A pneumatic cylinder swings between two rails of a bag gripper, on a pin at each side. This part carries one pin.

The rails' inner faces are 166 mm apart. The cylinder is 70 mm across and hangs midway between them. Its pins are 16 mm in diameter and reach from 35.8 to 51 mm from the middle. They run in bronze bushes, 16 × 18 × 15. The pin's axis lies level with a slot for 8 mm nuts in the rail, 15 mm below the rail's top, and nothing may stand above that top. Along the rail there is room for 75 mm.

The cylinder pushes or pulls along the rail with up to 935 N on each pin and rocks a few degrees. Number needed: 1,600 a year, four to a gripper.

From the rail at 83 mm to the root of the cylinder's pin at 35.8 mm there are 47.2 mm. The block is 47 mm deep, which leaves the cylinder 0.2 mm of play at each side. Its other sizes, 70 × 30 mm, suit flat bar: 30 mm centred on the slot ends level with the rail's top. So it is sawn from 6061-T6 bar, then bored and drilled in one set-up.

The bush seat is 18 mm in diameter and 18 deep, which leaves 3 mm free behind the bush.

The force acts about 40 mm out from the rail and tips the block with 37 N m. Two M8 screws sit 44 mm apart along the rail. The far one lies 57 mm from the edge the block tips on, so it takes about 650 N at most. Deep counterbores bring the screw heads down to 22 mm above the rail, where short M8 × 30 screws reach the slot nuts.

The part in build123d (millimetres):

```python
"""Trunnion block. It stands on the rail's face at z = 0, with x along the rail and the pin's axis on z."""

import math
from typing import NamedTuple
from build123d import *

PZ = (0, 0, 1)
SIDES = (-1, 1)  # left, right
PITCH = {3: 0.5, 4: 0.7, 5: 0.8, 6: 1, 8: 1.25, 10: 1.5, 12: 1.75, 16: 2, 24: 3}
CLEAR = {3: 3.2, 4: 4.5, 5: 5.5, 6: 6.6, 8: 9, 10: 11, 12: 13.5, 16: 17.5, 24: 26}
LEAD_IN = 0.8


class Cut(NamedTuple):
    """Machined round features of one size. The points lie on the finished face, and way points out of the metal."""

    kind: str  # face, pocket, seat (H7), lead-in, spigot, groove, drill or tap
    way: tuple
    points: list
    d: float
    depth: float  # of a face: the height cleared above it
    other: float = 0  # the diameter that is open already; round a spigot, the diameter cleared
    fine: float = 0  # the pitch of a thread that isn't coarse
    sunk: float = 0  # the depth of the countersink on a drilled or tapped hole


def facing(point, way, x_dir=None):
    return Plane(point, x_dir=x_dir, z_dir=way).location


CLAMPED = 22
TRUNNION = (70, 30, 47)
TRUNNION_PITCH = 44
TRUNNION_CUTS = {
    "bush seat": Cut("seat", PZ, [(0, 0, TRUNNION[2])], 18, 18),
    "counterbores": Cut("pocket", PZ, [(s * TRUNNION_PITCH / 2, 0, TRUNNION[2]) for s in SIDES], 15, TRUNNION[2] - CLAMPED),
    "screw holes": Cut("drill", PZ, [(s * TRUNNION_PITCH / 2, 0, CLAMPED) for s in SIDES], CLEAR[8], CLAMPED + 0.5),
}


def belt(rolls):
    """The face inside a belt that runs anticlockwise round circles (x, y, r); a negative r is a hollow curve."""
    runs = []
    for (x0, y0, r0), (x1, y1, r1) in zip(rolls, rolls[1:] + rolls[:1]):
        angle = math.atan2(y1 - y0, x1 - x0) - math.acos((r0 - r1) / math.hypot(x1 - x0, y1 - y0))
        out = Vector(math.cos(angle), math.sin(angle))
        runs.append((Vector(x0, y0) + out * r0, Vector(x1, y1) + out * r1))
    edges = []
    for (a, b), (c, _) in zip(runs, runs[1:] + runs[:1]):
        edges += [Edge.make_line(a, b), Edge.make_tangent_arc(b, b - a, c)] if (c - b).length > 1e-6 else [Edge.make_line(a, b)]
    return Face(Wire(edges))


def outline(corners):
    """The face inside corners (x, y, radius), anticlockwise."""
    rolls, points = [], [Vector(x, y) for x, y, _ in corners]
    for before, at, after, (_, _, r) in zip(points[-1:] + points, points, points[1:] + points[:1], corners):
        a, b = (before - at).normalized(), (after - at).normalized()
        centre = at + (a + b) * (r / abs(a.cross(b).Z))
        rolls.append((centre.X, centre.Y, math.copysign(r, b.cross(a).Z)))
    return belt(rolls)


def spun(profile):
    """A profile of (r, z) or (r, z, corner radius), anticlockwise, revolved about z."""
    return Solid.revolve(Plane.XZ * outline([(*p, 0)[:3] for p in profile]), 360, Axis.Z)


def remove(*solids):
    add(list(solids), mode=Mode.SUBTRACT)


def drill_point(d):
    return d / 2 / math.tan(math.radians(70))


def tap_drill(cut):
    """Diameter and depth of the hole under a thread."""
    pitch = cut.fine or PITCH[cut.d]
    return round(cut.d - pitch, 1), cut.depth + 3 * pitch


def machine(cuts):
    """Takes the machined features out of the piece that is being built."""
    shapes = []
    for cut in cuts.values():
        r, deep = cut.d / 2, -cut.depth
        mouth = [(r, -cut.sunk), (r + cut.sunk + 1, 1), (0, 1)] if cut.sunk else [(r, 1), (0, 1)]
        if cut.kind == "face":
            profile = [(0, 0), (r, 0), (r, cut.depth), (0, cut.depth)]
        elif cut.kind == "seat":
            profile = [(0, deep), (r, deep), (r, -LEAD_IN), (r + LEAD_IN, 0), (0, 0)]
        elif cut.kind == "lead-in":
            profile = [(0, deep), (r, deep), (r - deep, 0), (0, 0)]
        elif cut.kind == "spigot":
            profile = [(r, deep), (cut.other / 2, deep), (cut.other / 2, 0), (r - LEAD_IN, 0), (r, -LEAD_IN)]
        elif cut.kind == "drill":
            profile = [(0, deep - drill_point(cut.d)), (r, deep), *mouth]
        elif cut.kind == "tap":
            core, drilled = tap_drill(cut)
            profile = [(0, -drilled - drill_point(core)), (core / 2, -drilled), (core / 2, deep), (r, deep), *mouth]
        else:
            profile = [(0, deep), (r, deep), (r, 0), (0, 0)]
        shapes += [facing(point, cut.way) * spun(profile) for point in cut.points]
    remove(*shapes)


size = TRUNNION
cuts = TRUNNION_CUTS

with BuildPart() as part:
    with BuildSketch():
        Rectangle(*size[:2])
    extrude(amount=size[2])
    machine(cuts)

result = part.part
```
